Part: detent plunger for a two-position slide in a hand tool.

It works in a 3.1 mm blind bore, 9.5 mm deep; take the bore's mouth as datum. A coil spring, 2.9 mm outside, pushes it out with 5 N at rest and about 10 N at full lift. The spring needs at least 4 mm of length.

Above the mouth passes a slide with a pointed crest between two notches. The crest's flanks rise at 40 degrees to the direction of travel. Its tip passes 0.1 mm above the mouth, and the notch floors are 1.3 mm above it. The slide moves 2.6 mm between its stops, 1.3 mm each side of the crest.

The plunger must throw the slide to one end or the other and never let it rest halfway. There is some oil and grit. We need 50,000 a year.

To leave no resting place on the crest, the plunger is pointed too. Its 90 degree cone is 5 degrees steeper than the crest's flanks, so only the 0.4 mm rounded tip touches and slides.

The body is 3 mm in diameter and 3.8 mm long. That is longer than it is wide, so it does not cock in the 3.1 mm bore, and at rest the whole cylinder is still inside the mouth. Overall it is 5.1 mm long, which leaves the spring 5.4 mm at rest and about 4.4 at full lift. The flat rear end covers the spring and has a small 0.2 mm edge radius.

A plain pin with a point is a cold-heading job, with no undercut. I use 23MnB4, hardened because the tip rubs at every switch, and blackened.

CAD program (OpenSCAD, mm):

```openscad
// Switch plunger, point up. z = 0 is where the cone begins, 0.27 mm inside the bore's mouth at rest.

$fn = 96;

DETENT_D = 3;
DETENT_L = 3.8;
POINT_R = 0.4;
FILLET_R = 0.2;

r = DETENT_D / 2;
point_z = r - POINT_R * sqrt(2);  // centre of the rounded point
step = 360 / $fn;

// The place on the rounded point at an angle from the axis.
function on_point(angle) =
    [POINT_R * sin(angle), point_z + POINT_R * cos(angle)];

module plunger() {
    rotate_extrude()
        polygon([
            [0, -DETENT_L],
            for (a = [-90 : step : 0])
                [r - FILLET_R + FILLET_R * cos(a), -DETENT_L + FILLET_R + FILLET_R * sin(a)],
            [r, 0],
            for (a = [45 : -step : 0]) on_point(a)
        ]);
}

plunger();
```
